A robot's swing axis is stopped by a steel lever that tips aside on top of the base. This part is the lever's pivot.

- Base: a flat boss (z = 0) with an M10 thread, 23 mm deep, on the pivot's axis.
- Lever: 22 mm thick, lying on the boss, with an 18 H7 eye, chamfered 0.5 mm at the top. Its round end is 28 mm wide.
- An M10 x 45 cap screw holds the part down and is tightened fully.
- The lever must still tip 20° each way by hand, and must not lift noticeably.
- Side load from the lever when the stop is hit: about 6 kN.
- Weld shop air, with dust and damp.
- 1,500 a year.

The screw must be tight while the lever stays free, so the bush carries the clamping force and stands slightly taller than the lever. Its shank is 22.2 mm long, which leaves 0.2 mm of end play. At 17.92 mm diameter it has 0.08 mm of play in the eye.

A 27 mm head, 2.8 mm thick, keeps the lever down. It overlaps the chamfered eye by 4 mm all round and stays inside the lever's 28 mm end. The total height of 25 mm leaves 20 mm of the screw in the thread.

The side load gives 6,000 / (17.9 x 22) = 15 MPa on the shank, which is light for C45. Sideways, only friction holds the bush on the boss: a class 8.8 screw clamps with about 27 kN, which at a friction of 0.15 holds 4 kN of the 6. A full hit can therefore slide the bush by the 0.25 mm of room round the screw. The screw then catches it, at no more than 6,000 / 58 = 103 MPa in shear, and must be checked for tightness after such a hit. Every surface is round about one axis, so the bush is turned, drilled 10.5 mm and parted from bar, then zinc plated against damp. The fillet under the screw's head is up to 11.2 mm across and would ride on a square edge of the 10.5 mm bore, so a 0.5 mm chamfer opens the bore to 11.5 mm at the top.

The part in CadQuery (millimetres):

```python
"""Lever bush."""

import cadquery as cq

LEAD = 0.5  # lead-in chamfer

LEVER_T = 22
LEVER_BUSH_D = 18

result = (
    cq.Workplane("XY")
    .circle(LEVER_BUSH_D / 2 - 0.04)
    .extrude(LEVER_T + 0.2)
    .faces("<Z")
    .edges()
    .chamfer(LEAD)
    .faces(">Z")
    .workplane()
    .circle(13.5)
    .extrude(3 - 0.2)
    .faces(">Z")
    .workplane()
    .hole(2 * 5.25)
    .faces(">Z")
    .edges()
    .chamfer(LEAD)  # the bore's chamfer clears the fillet under the screw's head
)
```
